- One is soldered to each face of a bare diode chip, between the chip and a flat copper conductor.
- Chip: 5 x 5 x 0.3 mm. One face is metal all over. The other has a 4.4 mm square anode that stands 0.1 mm above a glassed rim, which must not be touched or bridged.
- The conductors above and below the chip carry up to 566 V between them. They need at least 1.5 mm of resin between them, and 0.5 mm from the rim.
- Current: 17 A mean, 29 A rms. Loss in the chip: 17 W, which leaves mainly through the lower face.
- Surge: one half-cycle of 500 A, 10 ms, about 4.8 J.
- Loaded into pocket jigs by the thousand: 1.2 million a year.

The surge decides the thickness. The chip alone stores about 12 mJ/K, so 4.8 J would heat it by some 400 K. Copper 4 mm across and 0.8 mm thick adds 35 mJ/K on each face, which brings the rise to about 58 K.

The same 0.8 mm sets the spacing. Two discs and the chip hold the conductors 1.9 mm apart and keep the nearer one 0.9 mm from the glassed rim.

A diameter of 4 mm stays 0.2 mm inside the anode on every side, so solder has a margin before it reaches the glass. The section is 12.6 mm²: 2.3 A/mm² at 29 A, and under 3 K across the disc at 17 W.

Round and flat, it has no right way up and no angle to set in the jig. It is blanked from copper strip, tumbled to remove burrs that would tilt the chip, and nickel-plated for soldering.

CAD program (CadQuery, mm):

```python
"""Contact disc. Takes up surge heat, and keeps the conductors off the chip's edge."""

import cadquery as cq

STRIP_T = 0.8
DISC_D, DISC_T = 4, STRIP_T  # leaves room between the two conductors for the jig that they are soldered in, and then the resin

disc = cq.Workplane("XY").circle(DISC_D / 2).extrude(DISC_T / 2, both=True)

result = disc
```
